Two parallel plates, 28 mm apart, form the arch that rolls a drone's camera; this is the front one, 200 a year. From the roll axis (x right, z up), a 4 mm axle passes through, and a block behind the plate, screwed at x ±12, has a 9 mm bearing that the plate must retain. M3 screws hold spacers at (−97, −19), (−60, 0), (80, −5) and (99, −22), and tilt bearings at x ±101, z −85 and −115. Side plates, 2 mm thick, enter with 8 mm tabs at x −105, z −38 and −62, and x 96.5, z −38 and −68. A servo comes in from the front, its shaft at (35.7, −13) and its 40.5 x 20 body centred 10 mm further right, with ear holes 48 x 10 apart and a lead stub 2 mm proud of its left end. The cradle, 176 mm wide, swings between the arch's legs, and this plate carries 11 N in gusts.

Everything here lies in one plane, so a flat plate does it. I rout it from 2 mm phenolic laminate, which needs no tooling and costs less than carbon.

The legs are 15 mm wide and start at x ±93, which leaves the cradle 5 mm on each side. The top bar is 13 mm high. At the axle, 5.5 N on each leg gives 5.5 × 101 / 47.5 = 12 MPa, which is low. Large radii, 33 outside and 20 inside, lead the load round the left corner.

On the right the bar deepens to z −27, because the servo's opening would otherwise break out of its lower edge. The opening is 41 x 20.5 and leaves 3.75 mm below it. A small notch at its left end lets the lead stub pass.

The axle hole is 7 mm: clear of the axle and the bearing's inner ring, but smaller than the 9 mm outer ring, so the plate closes the seat. The tab slots are 9.6 x 2.2 with round ends, which leave the tabs a slight play.

CAD program (CadQuery, mm):

```python
"""Front arch. It lies flat, with the roll axis at the origin: x is right, y is the height (the brief's z), and z runs from the front face to the rear."""

from math import cos, radians, sin
import cadquery as cq

M3_CLEAR, M25_CLEAR = 3.2, 2.7
PLATE = 2
MODULE = 1
SECTOR_TEETH = 58
PINION_TEETH = 18
GEAR_CENTRES, GEAR_ANGLE = MODULE * (SECTOR_TEETH + PINION_TEETH) / 2, -20
ROLL_BLOCK_HOLES = 24
AXLE_HOLE = 7
ARCH_HALF = 108
ARCH_LEG = 15
ARCH_BAR = 13
ARCH_DROP = 121
ARCH_OUTER_CORNER, ARCH_INNER_CORNER = 33, 20
CUTTER_CORNER = 1.2
SHOULDER_DROP = 27
SHOULDER_FRONT = 15
SHOULDER_BLEND = 6
ARCH_SCREW_X = 101
ARCH_SPACERS = [(-97, -19), (-60, 0), (80, -5), (99, -22)]
TAB_PLAY = 0.1
TAB_SLOT = 9.6
SERVO_LENGTH = 40.5
SERVO_WIDTH = 20
SERVO_OFFSET = 10
EAR_HOLES = (48, 10)
SERVO_PLAY = 0.5
SERVO_LEAD = (-12.3, 0, -20)
GROMMET = 4
TILT_DROP = 100
TILT_BLOCK_HOLES = 30
SERVO_PLATE_X = 104
SERVO_PLATE_TABS = (-38, -62)
WEB_X = 95.5
WEB_TABS = (-38, -68)


def polar(radius, angle):
    return radius * cos(radians(angle)), radius * sin(radians(angle))


def arch_screws():
    """Where screws pass through each arch plate: roll block, spacers, tilt blocks."""
    return ([(way * ROLL_BLOCK_HOLES / 2, 0) for way in (-1, 1)] + ARCH_SPACERS
            + [(side * ARCH_SCREW_X, way * TILT_BLOCK_HOLES / 2 - TILT_DROP) for side in (-1, 1) for way in (-1, 1)])


def arch_plate(shoulder):
    """An arch plate whose deep right shoulder, which carries the roll servo, begins at x = shoulder."""
    top, inner = ARCH_BAR / 2, ARCH_HALF - ARCH_LEG
    corners = [(-ARCH_HALF, top, ARCH_OUTER_CORNER), (-ARCH_HALF, -ARCH_DROP, 1), (-inner, -ARCH_DROP, 1), (-inner, -top, ARCH_INNER_CORNER),
               (shoulder, -top, 3), (shoulder, -SHOULDER_DROP, SHOULDER_BLEND), (inner, -SHOULDER_DROP, SHOULDER_BLEND), (inner, -ARCH_DROP, 1),
               (ARCH_HALF, -ARCH_DROP, 1), (ARCH_HALF, top, ARCH_OUTER_CORNER)]
    tabs = [(-SERVO_PLATE_X - PLATE / 2, z) for z in SERVO_PLATE_TABS] + [(WEB_X + PLATE / 2, z) for z in WEB_TABS]
    plate = cq.Workplane("XY").polyline([(x, z) for x, z, _ in corners]).close().extrude(PLATE)
    for x, z, radius in corners:
        plate = plate.edges("|Z").edges(cq.selectors.NearestToPointSelector((x, z, PLATE / 2))).fillet(radius)
    return (
        plate
        .pushPoints([(0, 0)]).circle(AXLE_HOLE / 2)
        .pushPoints(arch_screws()).circle(M3_CLEAR / 2)
        .pushPoints(tabs).slot2D(TAB_SLOT, PLATE + 2 * TAB_PLAY, 90)
        .cutBlind(PLATE)
    )


def servo_screws():
    return [(SERVO_OFFSET + x * EAR_HOLES[0] / 2, y * EAR_HOLES[1] / 2) for x in (-1, 1) for y in (-1, 1)]


def servo_cutout():
    body = (
        cq.Workplane("XY")
        .moveTo(SERVO_OFFSET, 0)
        .rect(SERVO_LENGTH + SERVO_PLAY, SERVO_WIDTH + SERVO_PLAY)
        .extrude(PLATE)
        .edges("|Z").fillet(CUTTER_CORNER)
    )
    lead = (
        cq.Workplane("XY")
        .rect(SERVO_PLAY - 2 * SERVO_LEAD[0], GROMMET + SERVO_PLAY)
        .extrude(PLATE)
        .edges("|Z").fillet(CUTTER_CORNER)
    )
    screws = cq.Workplane("XY").pushPoints(servo_screws()).circle(M25_CLEAR / 2).extrude(PLATE)
    return body.union(lead).union(screws)


arch = arch_plate(SHOULDER_FRONT).cut(servo_cutout().translate((*polar(GEAR_CENTRES, GEAR_ANGLE), 0)))

result = arch
```
